Four of these go into each breaker, so 600 a year. Each one locks parts inside a steel block: either a guide bush of about 19 kg, or the tool's two steel retaining bars, about 11 kg each. It stops both bars directly at one end, and holds the plastic plugs that fill their slots there.
- The block is 350 mm wide, with a 29 mm hole right through.
- At one end the hole is widened to 36 mm for a depth of 32 mm. An elastic locking bush sits there, 20 mm long with a 23 mm bore, 38 mm outside before it is pressed in.
- The locked parts bear on the pin within 116 mm of its middle.
- Neither end may stand out of the block.
- Three are driven in and out on site with a hammer and drift; the fourth, at the upper guide bush, can be reached only from the widened end.
- Constant shaking; grease and damp.

The pin has to resist shear and hammering and stay put without a thread, which would seize or shake loose. I take bright bar of 42CrMo4, 28.575 mm in diameter. It has 0.4 mm of play in the hole, so it can still be driven when dirty.

At 344 mm long it lies 3 mm below the face at each end. A groove of 23 mm diameter and 20 mm length, 6 mm from one end, holds the elastic bush. The bush grips the wider part of the hole and keeps the pin from creeping out. Where only this end can be reached, the pin has to be drawn out by the groove's edge, which is to be tried. The groove is the weakest section, but it lies 146 to 166 mm from the middle, clear of the loaded length, so the full diameter takes the shear.

Both ends have 2 mm chamfers, for entry and so that hammering doesn't spread the rim. The pin is turned, and oiled against rust.

The part in OpenSCAD (millimetres):

```openscad
// Cross pin.

$fn = 96;

PIN_D = 28.575;
PIN_L = 344;
PIN_HEAD = 6;
LOCK_BORE = 23;
LOCK_L = 20;
CHAMFER = 2;

eps = 0.1;

module groove() {
    translate([0, 0, PIN_HEAD])
        difference() {
            cylinder(d = PIN_D + 2 * eps, h = LOCK_L);
            translate([0, 0, -eps])
                cylinder(d = LOCK_BORE, h = LOCK_L + 2 * eps);
        }
}

module pin() {
    difference() {
        rotate_extrude()
            polygon([
                [0, 0],
                [PIN_D / 2 - CHAMFER, 0],
                [PIN_D / 2, CHAMFER],
                [PIN_D / 2, PIN_L - CHAMFER],
                [PIN_D / 2 - CHAMFER, PIN_L],
                [0, PIN_L]
            ]);
        groove();
    }
}

pin();
```
